- Job: at each arm tip of a petrol hexacopter, tie the undersides of two clamp blocks together and close the open top of an electronics case that hangs below.
- Datum: the middle of the part, x along the arm.
- Clamp blocks: flat undersides, 14 mm along x and 72 mm wide, centred at x = ±48. Each has M5 threads at y = ±29 for screws from below.
- Case: its 92 x 52 mm rim presses on the underside. M3 x 8 screws come up through its 4.5 mm lugs at x = ±59, y = 0, and must find thread in this part.
- A harness comes down through the middle. Its 10 x 11 mm plug has to pass, and a split grommet then seals the opening.
- Load: under 0.2 kg of case and leads, with engine vibration.
- Rain and petrol drips.
- 360 a year.

Everything this part touches is flat, so it can be a flat plate: laser-cut 6061, then tapped and anodised.

It is 3 mm thick. That gives the M3 case screws six full threads, so no loose nuts are needed above. The screws stand 0.5 mm proud on top, where they pass 2.5 mm outside the clamp blocks.

The outline is 130 x 76 mm. The width covers the 72 mm blocks with 2 mm to spare on each side, and the length leaves 6 mm from each case screw's centre to the edge. It also covers the whole rim of the case.

Four 5.5 mm holes at x = ±48, y = ±29 take the clamp screws. The hole in the middle is 16 mm, because the plug measures 14.9 mm across its corners. The corners of the plate have a 6 mm radius.

The model, in CadQuery:

```python
"""Controller plate."""

import cadquery as cq

SIDES = (1, -1)
CLEAR = {3: 3.4, 4: 4.5, 5: 5.5, 6: 6.6}  # clearance holes, ISO 273 medium
CLAMP_W = 72
CLAMP_BOLT = 29
TIP_CLAMPS = (-70, 26)  # from the crankshaft
HARNESS_HOLE = 16
LID_T = 3
CONTROLLER_X = sum(TIP_CLAMPS) / 2
CONTROLLER_SCREW = 59
CONTROLLER_EAR = (12, 4.5)

TIP_BOLTS = [(x, s * CLAMP_BOLT) for x in TIP_CLAMPS for s in SIDES]


def make_controller_plate():
    """Ties the tip clamps together below, and is the controller's lid"""
    return (
        cq.Workplane("XY")
        .box(2 * CONTROLLER_SCREW + CONTROLLER_EAR[0], CLAMP_W + 4, LID_T, centered=(True, True, False))
        .edges("|Z")
        .fillet(6)
        .faces(">Z")
        .workplane(origin=(0, 0, 0))
        .pushPoints([(0, 0)])
        .hole(HARNESS_HOLE)
        .pushPoints([(x - CONTROLLER_X, y) for x, y in TIP_BOLTS])
        .hole(CLEAR[5])
        .pushPoints([(s * CONTROLLER_SCREW, 0) for s in SIDES])
        .hole(3)
    )


result = make_controller_plate()
```
